Every joint is locked by a pin that drops between the arms of a small star on the motor shaft when the power goes. Please design the pin, which is also the solenoid's plunger. There are six per arm, 6,000 a year.

Measure outward from the bush's face beside the star. The bush has a 5 mm bore and is 4 mm long. Released, the pin is flush with that face; engaged, it stands out 2.7 mm and must stop there by itself. Behind the bush is the solenoid, with a guide for a 7 mm plunger and a core whose cone narrows from 7 mm at 11 mm to 3.8 mm at 13.8 mm. A 3.6 mm coil spring pushes from there, with only 0.46 N once the pin is engaged.

The star pushes sideways with up to 100 N, about 1.6 mm in front of the bush, and rubs. With no power, a fitter has to draw the pin back from behind, through a 2.8 mm hole in the solenoid's back, whose outer face lies at 19.5 mm.

The two ends want opposite things. The nose needs a hard surface that slides under load, and the plunger must stay soft to carry the magnetic flux. A case-hardening steel gives both: the nose is hardened to 58 HRC, 0.4 mm deep, and ground, while the rest is left soft.

The nose is 4.96 mm across and 6.7 mm long, which is the bush's 4 mm plus the 2.7 mm stroke. The step up to the 7 mm plunger then lands on the bush and ends the stroke. Bending is small: 100 N × 1.6 mm on a 5 mm pin is about 13 MPa, so wear decides, not strength.

The back follows the core's cone down to 3.8 mm, so plunger and core meet over the whole cone, and the spring sits on the flat tip. A blind M2 thread, 4.5 mm deep, lets a long screw pull the pin back by hand. All its shapes are round, so the pin is turned complete before the nose is hardened.

The part in CadQuery (millimetres):

```python
"""Brake pin. The solenoid's plunger, with a coned pole; its step ends the stroke on the bush. With the cap off, an M2 x 10 through the solenoid's back draws it out by hand."""

import math
import cadquery as cq

SLIP = 0.02
PIN = dict(d=5, plunger=7, cone=11, long=13.8, tip=3.8, play=0.08, stroke=2.7)  # play: in the solenoid's guide tube
BUSH = dict(d=7, long=4)


def slope(degrees):
    return math.tan(math.radians(degrees))


PIN_STEP = BUSH["long"] + PIN["stroke"]
RELEASE_THREAD = dict(d=2, pitch=0.4, depth=4.5)
CHAMFER = 0.2

r, plunger = PIN["d"] / 2 - SLIP, PIN["plunger"] / 2
pin = (
    cq.Workplane("XZ")
    .polyline([
        (0, 0),
        (r - CHAMFER, 0),
        (r, CHAMFER),
        (r, PIN_STEP),
        (plunger - CHAMFER, PIN_STEP),
        (plunger, PIN_STEP + CHAMFER),
        (plunger, PIN["cone"]),
        (PIN["tip"] / 2, PIN["long"]),
        (0, PIN["long"]),
    ])
    .close()
    .revolve(360, (0, 0), (0, 1))
)

# release screw: the core is drilled three pitches deeper than the thread
thread = RELEASE_THREAD["d"] / 2
core = (RELEASE_THREAD["d"] - RELEASE_THREAD["pitch"]) / 2
depth = RELEASE_THREAD["depth"]
drilled = depth + 3 * RELEASE_THREAD["pitch"]
release_hole = (
    cq.Workplane("XZ", origin=(0, 0, PIN["long"]))
    .polyline([
        (0, -drilled - core * slope(20)),
        (core, -drilled),
        (core, -depth),
        (thread, -depth),
        (thread, 1),
        (0, 1),
    ])
    .close()
    .revolve(360, (0, 0), (0, 1))
)

result = pin.cut(release_hole)
```
